A robot's flipper is a single 10 mm aluminium plate with a belt running beside it, and the belt's pull bends the plate sideways. Design a stiffener for its inner face. Two a year, exposed to mud and stones.

Measure from the root axle along the plate's centreline. M6 threads wait in the plate at 122, 186 and 250, each 9 mm either side of the line. The wheels leave free 110 to 261. Two roller axles, 20 thick, stand at 180, 60 either side of the line. Their rollers, 70 in diameter, begin 44.5 from the plate.

The belt pulls with about 0.6 kN, 54.5 from the plate's face. Lightening holes cut the plate to 70 mm of net width in this stretch.

The pull makes about 600 × 0.0545 = 33 N m in the plate's weak direction. There the net section has only 70 × 10³/12 = 5,800 mm⁴. Height is what helps, and the space between the wheels has it.

A channel of 3 mm 5052 is laser-cut and bent twice, with its back on the plate and its flanges standing inward. At 44 wide and 36 high it has about 44,000 mm⁴ by itself, seven times the plate's. Even alone it would carry the moment at 18 MPa.

The length is 144, from 114 to 258, which keeps at least 3 mm from the wheels at each end. The flanges stop 8.5 short of the rollers, and the roller axles pass 28 outside them.

Six plain 6.6 holes match the threads. The screw heads lie on the flat of the back, clear of the bends.

CAD program (FreeCAD, mm):

```python
"""Flipper spine. The origin is on the plate's inner face, 186 from the root axle; z runs along the plate's centreline, x across it, y inward from the plate."""

import FreeCAD as App
import Part
from FreeCAD import Vector

CLEAR = {3: 3.4, 4: 4.5, 5: 5.5, 6: 6.6, 8: 9}  # clearance holes
SHEET = 3
BEND_R = 3
SPINE = (144, 44, 36)
SPINE_SCREWS = (64, 18)
SIDES = (1, -1)


def rounded_block(inset, radius):
    """A block along z, inset from the spine's sides and base, with its two base edges rounded."""
    length, width, height = SPINE
    block = Part.makeBox(width - 2 * inset, height - inset, length,
                         Vector(-width / 2 + inset, inset, -length / 2))
    edges = [e for e in block.Edges
             if abs(e.CenterOfMass.z) < 1e-6 and abs(e.CenterOfMass.y - inset) < 1e-6]
    return block.makeFillet(radius, edges)


SPINE_HOLES = [(k * SPINE_SCREWS[0], s * SPINE_SCREWS[1] / 2) for k in (-1, 0, 1) for s in SIDES]


def make_flipper_spine():
    spine = rounded_block(0, BEND_R + SHEET).cut(rounded_block(SHEET, BEND_R))
    holes = [Part.makeCylinder(CLEAR[6] / 2, SHEET, Vector(x, 0, z), Vector(0, 1, 0))
             for z, x in SPINE_HOLES]
    return spine.cut(holes)


result = make_flipper_spine()
Part.show(result)
```
